- The job: scrub tile, liner and concrete, and carry a pool robot along as its rolling surface. Each roller half has one.
- It sits on a rigid tapered drum. From the drum's narrow end as datum, the drum measures 52.7 mm across at 0 and 56.5 mm at 181 mm. A wheel flange stands at 181.5 mm.
- Four keys on the drum, evenly spaced, run from 145.5 mm to the wide end. They are up to 3.6 mm wide and 1.2 mm high.
- At 37 rpm the robot must cover 12.5 m/min.
- Track lugs beside the brush reach 37 mm from the axis; the brush must touch the ground first. The robot's body leaves a free radius of 58 mm.
- Worst torque: 5.9 N m, when one roller takes all of its drive.
- Chlorinated water and sun. 48,000 a year.

Speed fixes the radius: 12.5 m/min at 37 rpm is 54 mm, which clears the body by 4 mm and stands 17 mm outside the track lugs.

The brush must give on uneven tile and still turn with its drum, so it is one sleeve of moulded TPE. Its bore is 1.2 mm smaller than the drum, about 2 % of stretch, and grips without glue. Grooves over the four keys take the torque: 5.9 N m at 29 mm is about 51 N a key, 1.2 N/mm² on its flank.

Sixteen fins taper from about 2 mm at the root to 1.2 mm at the tip, so the bend spreads along them instead of gathering at the root. Four slits, 1.2 mm wide, part each fin into five tongues of about 35 mm that follow the surface separately. The slits stop at 37 mm radius and leave 6 mm of whole fin at the root. The soft fins also bend out of the way as the mould's four jaws open.

The part in CadQuery (millimetres):

```python
"""Brush. z runs along the roller's axis; the drum's narrow end, the brief's datum, lies at z = 4.5."""

import math
import cadquery as cq

BRUSH_R, BRUSH_CORE_R, BRUSH_FROM, BRUSH_TO = 54, 31, 4.5, 185.5
FINS, FIN_ROOT, FIN_TIP, TONGUES, SLIT, SLIT_R = 16, 2, 1.2, 5, 1.2, 37
BRUSH_STRETCH = 1.2  # the sleeve's bore is so much smaller than its drum
DRUM_R = 28.3
DRUM_TO = 192.5
DRUM_DRAFT = 0.6
KEYS = 4
KEY_W = 3.6
KEY_FROM = 150


def slope(degrees):
    return math.tan(math.radians(degrees))


def drum_r(z):
    return DRUM_R - (DRUM_TO - z) * slope(DRUM_DRAFT)


def drum_keys():
    depth = 3.2
    less = 2 * (DRUM_TO - KEY_FROM) * slope(DRUM_DRAFT)
    key = (
        cq.Workplane("XY", origin=(DRUM_R - 2 + depth / 2, 0, KEY_FROM))
        .rect(depth - less, KEY_W - less)
        .workplane(offset=DRUM_TO - KEY_FROM)
        .rect(depth, KEY_W)
        .loft(ruled=True)
    )
    return [key.rotate((0, 0, 0), (0, 0, 1), 45 + 360 * k / KEYS) for k in range(KEYS)]


brush = cq.Workplane("XY", origin=(0, 0, BRUSH_FROM)).circle(BRUSH_CORE_R).extrude(BRUSH_TO - BRUSH_FROM)
fin = (
    cq.Workplane("XY", origin=(0, 0, BRUSH_FROM))
    .polyline([(BRUSH_CORE_R - 1, -FIN_ROOT / 2), (BRUSH_R, -FIN_TIP / 2), (BRUSH_R, FIN_TIP / 2), (BRUSH_CORE_R - 1, FIN_ROOT / 2)])
    .close()
    .extrude(BRUSH_TO - BRUSH_FROM)
)
for k in range(FINS):
    brush = brush.union(fin.rotate((0, 0, 0), (0, 0, 1), 360 * k / FINS))

slits = [BRUSH_FROM + (BRUSH_TO - BRUSH_FROM) * k / TONGUES for k in range(1, TONGUES)]
for z in slits:
    brush = brush.cut(cq.Workplane("XY", origin=(0, 0, z - SLIT / 2)).circle(BRUSH_R + 1).circle(SLIT_R).extrude(SLIT))

bore = cq.Solid.makeCone(
    drum_r(BRUSH_FROM) - BRUSH_STRETCH / 2,
    drum_r(BRUSH_TO) - BRUSH_STRETCH / 2,
    BRUSH_TO - BRUSH_FROM,
    pnt=cq.Vector(0, 0, BRUSH_FROM),
)
brush = brush.cut(cq.Workplane(obj=bore))
for key in drum_keys():
    brush = brush.cut(key)

result = brush
```
